- Purpose: left-handed propeller of an underwater thruster that must pull about equally in both directions.
- Duty: about 50 N at 3,500 rpm from a motor of 0.5 N m rated, 0.8 N m peak.
- Datum: shaft axis; z = 0 at the duct's mouth, negative toward the motor.
- Duct: 79 mm bore.
- Motor pod: its nose, 20 mm across, begins at z = -29.
- Shaft: 5.95 mm, with a cross pin of 2 x 12 mm at z = -25 that carries the torque.
- Nut: 14 mm across, bears at z = -11 and pushes toward the pin.
- Water with grit and weed, fresh or salt.
- 40 a year.

Equal pull both ways rules out a cambered blade. Each of the three blades has a symmetrical lens section with 0.8 mm blunt edges.

For 50 N through the ring between duct and hub, 4,620 mm², the jet runs at √(50 / 4.62) = 3.3 m/s. A pitch of 75 mm at 3,500 rpm advances 4.4 m/s, which leaves a quarter for slip. The tips are cut to 76.6 mm, 1.2 mm clear of the duct. Blade thickness falls from about 4.5 mm at the hub to under 2 at the tip.

Sintered PA12 forms the twisted blades without a mould, and at 40 a year no mould would pay.

The hub is 16 mm long and tapers from 19 to 15 mm, to meet the nut. A slot 3 mm deep in its rear face sits on the pin. At peak torque the pin presses with 0.8 / (2 x 0.00455) = 88 N a side on 5.8 mm², about 15 MPa.

CAD program (CadQuery, mm):

```python
"""Propeller left."""

import math
import cadquery as cq

DUCT_L = 56
DUCT_BORE = 79
PIN_D = 2
PIN_L = 12
PIN_Z = -25
HUB_Z = -27
HUB_L = 16
HUB_D = 19
SPINNER_D = 14
PITCH = 75  # in its duct, at 3500 rpm: about 50 N for 0.4 N m
BLADE = [(5, 11, 5), (14, 19, 3.9), (23, 28, 2.9), (32, 30, 2.1), (41, 19, 1.5)]  # radius, chord, thickness
BLADE_EDGE, TIP_GAP = 0.8, 1.2  # the gap between blade and duct


def blade_section(radius, chord, thickness):
    """A lens with blunt edges, which pulls alike both ways."""
    angle = math.atan(PITCH / math.tau / radius)
    plane = cq.Plane(
        origin=(radius, 0, HUB_Z + HUB_L / 2),
        xDir=(0, math.cos(angle), math.sin(angle)),
        normal=(1, 0, 0),
    )
    return (
        cq.Workplane(plane)
        .moveTo(-chord / 2, BLADE_EDGE / 2)
        .threePointArc((0, thickness / 2), (chord / 2, BLADE_EDGE / 2))
        .lineTo(chord / 2, -BLADE_EDGE / 2)
        .threePointArc((0, -thickness / 2), (-chord / 2, -BLADE_EDGE / 2))
        .close()
        .val()
    )


def make_propeller_right():
    duct = (
        cq.Workplane("XY")
        .circle(DUCT_BORE / 2 - TIP_GAP)
        .extrude(-DUCT_L)
        .rotate((0, 0, 0), (0, 0, 1), 180)
    )
    sections = [blade_section(*section) for section in BLADE]
    blade = cq.Workplane(obj=cq.Solid.makeLoft(sections)).intersect(duct)

    propeller = cq.Workplane(
        obj=cq.Solid.makeCone(HUB_D / 2, SPINNER_D / 2 + 0.5, HUB_L, pnt=cq.Vector(0, 0, HUB_Z))
    )
    for i in range(3):
        propeller = propeller.union(blade.rotate((0, 0, 0), (0, 0, 1), i * 120))

    base = cq.Workplane("XY", origin=(0, 0, HUB_Z))
    bore = base.circle(3.1).extrude(HUB_L)
    slot = base.rect(PIN_L + 1, PIN_D + 0.2).extrude(PIN_Z + PIN_D / 2 - HUB_Z)  # takes the drive pin
    return propeller.cut(bore).cut(slot)


result = make_propeller_right().mirror("XZ")
```
